Inside a fuse carrier, a blown-fuse lamp needs a connection from its circuit board to the fuse's upper cap. Design that contact.

Datum is the plated hole in the board, 1.5 mm in diameter; the board is 1 mm thick. The cap is a 22.2 mm cylinder lying parallel to the board, its nearest surface 6.0 mm from the board's face. Touch it 14 mm along from the hole. The way between board and cap is 4.2 mm wide.

Fuses are pushed in lengthwise from the hole's end and drawn out the same way, so the cap slides over the contact both times. Current is under 1 mA, at up to 690 V. The joint to the board is soldered. Make 120,000 a year.

With under 1 mA to carry, the contact is really a spring. I use phosphor bronze strip, 0.3 x 3 mm, tinned for soldering, cut and bent in one pass on a multi-slide press.

The end narrows to a 1.3 mm pin that fits the 1.5 mm hole and stands 1 mm through the board. The shoulders beside it rest on the board and set the height. From there a short post leans 25° along the board, and an arm 11.7 mm long runs on towards the cap, rising 8°.

An incoming cap meets that slope and presses the arm down instead of catching its end. Past the crest the tip turns back by 45°, so the cap slides off as smoothly on the way out. The long arm is soft, at most about 1.4 N/mm, so a cap slightly off size changes the force little. The inside bend radius is two thicknesses.

The bend between post and arm sets the force. At 61° the crest would stand just 6.0 mm from the board, so it would only touch the cap and press with no force. I open the bend to 57°, with the flats kept at their lengths: the free crest stands 6.8 mm from the board, and a cap presses it back by 0.8 mm, for about 0.4 N with the post bending too.

The part in FreeCAD (millimetres):

```python
"""Lamp contact."""

import math

import FreeCAD as App
import Part
from FreeCAD import Vector

FUSE_D = 22.2
FUSE_U = 15.5
FUSE_R = FUSE_D / 2
BOARD_U = -1.6
LEAF_T, LEAF_W, LEAF_R, LEAF_PIN, LEAF_CRANK, LEAF_LEAN = 0.3, 3, 0.6, (1.3, 2), 25, 4
LEAF_REACH, LEAF_SET = 14, 4  # the set, in degrees, opens the arm's bend: the free crest stands 0.8 past the cap's surface


def direction(angle):
    """Unit vector in XY at an angle in degrees from +x."""
    return Vector(math.cos(math.radians(angle)), math.sin(math.radians(angle)), 0)


def strip(thickness, start, heading, steps):
    """Section of a bent strip. Each step is a flat and the bend after it: length, degrees to the left, inside radius."""
    edges = []
    ends = []
    for off in (-thickness / 2, thickness / 2):
        way = heading
        first = at = Vector(*start) + direction(way + 90) * off
        for flat, angle, radius in steps:
            end = at + direction(way) * flat
            edges.append(Part.LineSegment(at, end).toShape())
            at = end
            if angle:
                turn = math.copysign(1, angle)
                r = (radius + thickness / 2 - off * turn) * turn
                centre = at + direction(way + 90) * r
                middle = centre - direction(way + 90 + angle / 2) * r
                end = centre - direction(way + 90 + angle) * r
                edges.append(Part.Arc(at, middle, end).toShape())
                at, way = end, way + angle
        ends.append((first, at))
    for a, b in zip(*ends):
        edges.append(Part.LineSegment(a, b).toShape())
    return Part.Face(Part.Wire(Part.sortEdges(edges)[0]))


def leaf_steps(reach):
    """Pin, cranked post, arm and tip of a free lamp contact, whose crest lies reach from its pad when a cap presses it back."""
    middle, crank, lean, neck = LEAF_R + LEAF_T / 2, math.radians(LEAF_CRANK), math.radians(LEAF_LEAN), 0.8
    out, along = FUSE_U - FUSE_R - BOARD_U - LEAF_T / 2 - neck - middle, reach - middle
    post = (out * math.cos(lean) - along * math.sin(lean)) / math.cos(crank + lean)
    arm = (along * math.cos(crank) - out * math.sin(crank)) / math.cos(crank + lean)
    return [(LEAF_PIN[1] + neck, LEAF_CRANK, LEAF_R), (post, 90 - LEAF_CRANK - LEAF_LEAN - LEAF_SET, LEAF_R), (arm, 45, LEAF_R), (1.5, 0, 0)]


reach = LEAF_REACH

section = strip(LEAF_T, (-LEAF_PIN[1], 0, 0), 0, leaf_steps(reach))
contact = section.translated(Vector(0, 0, -LEAF_W / 2)).extrude(Vector(0, 0, LEAF_W))
height = LEAF_W - LEAF_PIN[0] / 2
for z in (LEAF_PIN[0] / 2, -LEAF_W):
    contact = contact.cut(Part.makeBox(LEAF_PIN[1], 2 * LEAF_T, height, Vector(-LEAF_PIN[1], -LEAF_T, z)))

result = contact
Part.show(result)
```
